This lid closes the terminal box of a motor in washed-down halls (IP55), and only a tool may open it. Take z = 0 at its underside. It lies on a rubber gasket 94 mm square with a 79.5 mm square window, over a rim with M4 threads on 85 x 85 mm. The screws have pan heads 8 mm across, with spring washers. Live studs at up to 400 V stand under the middle of the lid, within 24 mm of its centre lines, and rise to z = 0.2; they need 6 mm of air. Electricians take it off and refit it, 10,000 motors a year.

The studs rise just past the gasket, so a flat plate would touch them. The lid is hollow instead: 6.5 mm deep, which leaves 6.3 mm of air over the studs. The crown is 9 mm high in all, with 2.5 mm of metal on top.

The rim is 94 mm square and 4 mm thick, and rests on the gasket in a band about 6.5 mm wide on each side. That stiff edge spreads the force of only four screws.

Die casting in A380 gives the whole shape with no machining. Even the screw holes are cast, widening from 4.5 to 4.9 mm as draft, and paint finishes the lid. The crown's corners are cut off, so its foot passes about 5 mm from each screw's axis and clears the 4 mm radius of the head.

The part in OpenSCAD (millimetres):

```openscad
// Terminal lid.

$fn = 96;
eps = 0.01;

TBOX_RIM = 94;
LID_SCREWS = 85;
LID_RIM = 4;
LID_HIGH = 9;

RIM_ROUND = 4.5;
RIM_TAPER = 2;
CROWN_ROUND = 2.5;

// All between the axis and an open (r, z) profile.
module rod(profile) {
    rotate_extrude()
        polygon(concat(
            [[0, profile[0][1]]],
            profile,
            [[0, profile[len(profile) - 1][1]]]
        ));
}

// Corners of a square with chamfered corners, all sides moved in by d.
function octagon(side, cut, d) =
    let (a = side / 2 - d, b = a - cut + (2 - sqrt(2)) * d)
    [[a, b], [b, a], [-b, a], [-a, b], [-a, -b], [-b, -a], [b, -a], [a, -b]];

// The part of a ball above the latitude at which it touches the tapered sides.
module cap(r, taper, steps = 8) {
    rod([for (i = [0 : steps])
        let (a = taper + (90 - taper) * i / steps)
        r * [cos(a), sin(a)]], $fn = 48);
}

// Tapered octagon with rounded top and side edges.
// Its size is that at z = start; its foot goes on a little below.
module crown(inset, start, end, taper) {
    r = CROWN_ROUND;
    hull()
        for (z = [start - r / 2, end - r])
            for (p = octagon(TBOX_RIM - 4 - 2 * inset, 12 - inset,
                             (z - start) * tan(taper) + r / cos(taper)))
                translate([p[0], p[1], z])
                    cap(r, taper);
}

module rim() {
    c = TBOX_RIM / 2 - RIM_ROUND;
    hull()
        for (x = [-c, c], y = [-c, c])
            translate([x, y, 0])
                cylinder(h = LID_RIM, r1 = RIM_ROUND,
                         r2 = RIM_ROUND - LID_RIM * tan(RIM_TAPER));
}

difference() {
    union() {
        rim();
        crown(0, LID_RIM, LID_HIGH, 25);
    }

    // the hollow of the crown
    crown(4.5, 0, LID_HIGH - 2.5, 12);

    // screw holes
    for (x = [-1, 1], y = [-1, 1])
        translate([x * LID_SCREWS / 2, y * LID_SCREWS / 2, 0])
            rod([[2.25, -eps], [2.25, 0], [2.45, LID_RIM], [2.45, LID_RIM + eps]]);
}
```
